A hinged wire guard covers a dough mixer's bowl. Its lowest member keeps fingers out of the gap above the rim and ties the guard's sides together. x runs rearward from the bowl's axis; heights are above the bowl's lip.

- The bowl's rim is 536 mm across outside. With the guard closed, leave 5 to 15 mm above the lip.
- The guard hangs from two level 8 mm side bars at y ±186, centred at height 101 mm. Join them from below at x 180.
- Five lighter hoops end at those two joining places, at heights 27, 39, 52, 65 and 77 mm, and need a straight upright to be welded to.
- At the front it must reach x -272, where a rib ends.
- The head's side walls are at y ±168; the guard swings up past them.
- Dough, water and cleaning agents; knocks from bowls and elbows.
- 300 a year.

One piece of wire can be both the hoop and the two uprights, which saves two welded corners. I use 8 mm stainless 304, about 1.4 m long.

The hoop is an arc of 264 mm radius through the front point and the two uprights. Its centreline lies 13 mm above the lip, so 9 mm stays open beneath the wire.

At each end the wire turns up through a 12 mm bend, one and a half diameters, and runs straight for 72 mm to the underside of the side bar. The straight part begins 25 mm above the lip, just under the lowest of the five hoops, so every hoop meets a straight post. The posts pass the head's walls with 14 mm to spare.

It is bent from wire, welded in a fixture and polished with the whole guard, so that no rough weld holds dough.

CAD program (CadQuery, mm):

```python
"""Guard ring. z is measured from the floor; the bowl's lip lies at z 663."""

from math import acos, asin, cos, hypot, sin

import cadquery as cq

PIVOT_Z = 764
BOW_D = 8
BOW_Y = 186
BOW_BEND = 12
POST_X, RING_X, RING_Z = 180, -272, 676


def hoop_radius(front, x=POST_X, y=BOW_Y, bend=0):
    """Of the arc through its front point and (x, +-y)."""
    return ((x - front) ** 2 + y**2 - bend**2) / (2 * (x - front))


def guard_ring_path():
    """The lowest hoop, whose ends turn up as the posts."""
    r = hoop_radius(RING_X, bend=BOW_BEND)
    half = acos((RING_X + r - POST_X) / hypot(r, BOW_BEND)) - asin(BOW_BEND / hypot(r, BOW_BEND))
    end_x, end_y = RING_X + r - r * cos(half), r * sin(half)
    hoop = cq.Edge.makeThreePointArc(
        cq.Vector(end_x, end_y, RING_Z),
        cq.Vector(RING_X, 0, RING_Z),
        cq.Vector(end_x, -end_y, RING_Z),
    )
    knees = [cq.Vector(POST_X, y, RING_Z + BOW_BEND) for y in (BOW_Y, -BOW_Y)]
    tops = [cq.Vector(POST_X, y, PIVOT_Z - BOW_D / 2) for y in (BOW_Y, -BOW_Y)]
    return cq.Wire.assembleEdges(
        [
            cq.Edge.makeLine(tops[0], knees[0]),
            cq.Edge.makeTangentArc(knees[0], cq.Vector(0, 0, -1), hoop.startPoint()),
            hoop,
            cq.Edge.makeTangentArc(hoop.endPoint(), hoop.tangentAt(1), knees[1]),
            cq.Edge.makeLine(knees[1], tops[1]),
        ]
    )


path = guard_ring_path()
d = BOW_D

result = (
    cq.Workplane("XY", origin=(POST_X, BOW_Y, PIVOT_Z - BOW_D / 2))
    .circle(d / 2)
    .sweep(path)
)
```
